A laboratory instrument has a spare M6 seat in its deck for accessory holders. We need something to close it while it isn't used. Datum: the seat's axis and the deck's top face.
- Hole in the deck: 6.4 mm, with a 45° chamfer 0.8 deep; the deck is 3 mm thick.
- The steel thread insert starts 3 mm down and must not be touched.
- A spill dam stands round the hole: 14.4 inside, 18 outside, 1.5 high. It must stay dry inside.

It must stay on when the deck is wiped and come off with a fingernail, at roughly 10 N. Dilute acid and alkali splash it. 2,500 a year.

The hole offers only 2.2 mm of straight wall, so the grip has to come from a springy stem. I mould the cap in polypropylene, which bears the splashes and flexes well. The stem is 6.6 mm across, 0.2 over the hole, and hollow, with a 1.1 mm wall. Two crossed slits divide it into four fingers 4.8 mm long, so they bend instead of jamming. A 0.4 chamfer leads them in, and they end 2.8 mm down, 0.2 short of the insert.

The cap is 24 mm across and 4 high. Its rim stands on the deck outside the dam, and its roof lies 2 mm up, 0.5 above the dam, so water running over the deck meets the rim first and then the dam. A notch 8 wide and 1.2 high at one side takes the fingernail. It goes right through the rim, so there the dam alone holds the water back, up to 1.5 deep. The 10 N is an estimate, to be tried on first pieces. It is for a new cap: polypropylene that is kept bent loses about half its stress in some weeks, which leaves about 5 N. So the first pieces are tried new, and again after a month in the hole. If they have become too loose, the stem is made 6.7 across and its bore 4.5, so the wall stays 1.1 and the grip grows by half: to about 15 N new, and 7 to 8 N after those weeks. More would make a new cap too tight for a fingernail.

The part in OpenSCAD (millimetres):

```openscad
// Seat cap. Its stem is slit into four fingers, which hold with about 10 N when new; a nail lifts it at the notch.

$fn = 96;

DRAFT = 1;
WALL = 3;
SEAT_CAP_D = 24;
SEAT_CAP_H = 4;
SEAT_HOLE = 6.4;

roof = SEAT_CAP_H - 2;
tip = 0.2 - WALL;
eps = 0.01;

// How far a drafted wall moves in over its height.
function lean(height, angle = DRAFT) = abs(height) * tan(angle);

// Points of an arc about c, from angle a0 to a1.
function arc(c, r, a0, a1, steps = 24) =
    [for (i = [0:steps])
        let (a = a0 + (a1 - a0) * i / steps)
        c + r * [cos(a), sin(a)]];

// A cutter of the given [x, y] size at z0, that narrows toward z1 by its draft.
// It starts eps below z0, to open the face there.
module prism(size, z0, z1, draft = DRAFT) {
    low = size + 2 * lean(eps, draft) * [1, 1];
    high = size - 2 * lean(z1 - z0, draft) * [1, 1];
    translate([0, 0, z0 - eps])
        linear_extrude(height = z1 - z0 + eps, scale = [high[0] / low[0], high[1] / low[1]])
            square(low, center = true);
}

// The hollow cap, with a round upper edge.
module shell() {
    draft = 3 * DRAFT;
    r = SEAT_CAP_D / 2;
    round_r = 1.5;
    round_z = SEAT_CAP_H - round_r;
    round_x = r - lean(round_z, draft) - round_r / cos(draft);
    rotate_extrude()
        polygon(concat(
            [[0, roof], [r - 2 - lean(roof, draft), roof], [r - 2, 0], [r, 0]],
            arc([round_x, round_z], round_r, draft, 90),
            [[0, SEAT_CAP_H]]
        ));
}

// The hollow stem, slit into four fingers that run into the roof.
module stem() {
    r = (SEAT_HOLE + 0.2) / 2;
    bore_r = (SEAT_HOLE - 2) / 2;
    chamfer = 0.4;
    top = roof + eps;
    difference() {
        rotate_extrude()
            polygon([
                [bore_r, tip],
                [r - chamfer, tip],
                [r, tip + chamfer],
                [r, top],
                [bore_r - lean(top - tip), top]
            ]);
        for (slit = [[SEAT_HOLE + 2, 1.3], [1.3, SEAT_HOLE + 2]])
            prism(slit, tip, top + eps);
    }
}

difference() {
    union() {
        shell();
        stem();
    }
    // notch at the rear
    translate([0, SEAT_CAP_D * 2 / 3, 0])
        prism([8, SEAT_CAP_D * 2 / 3], 0, 1.2, 10 * DRAFT);
}
```
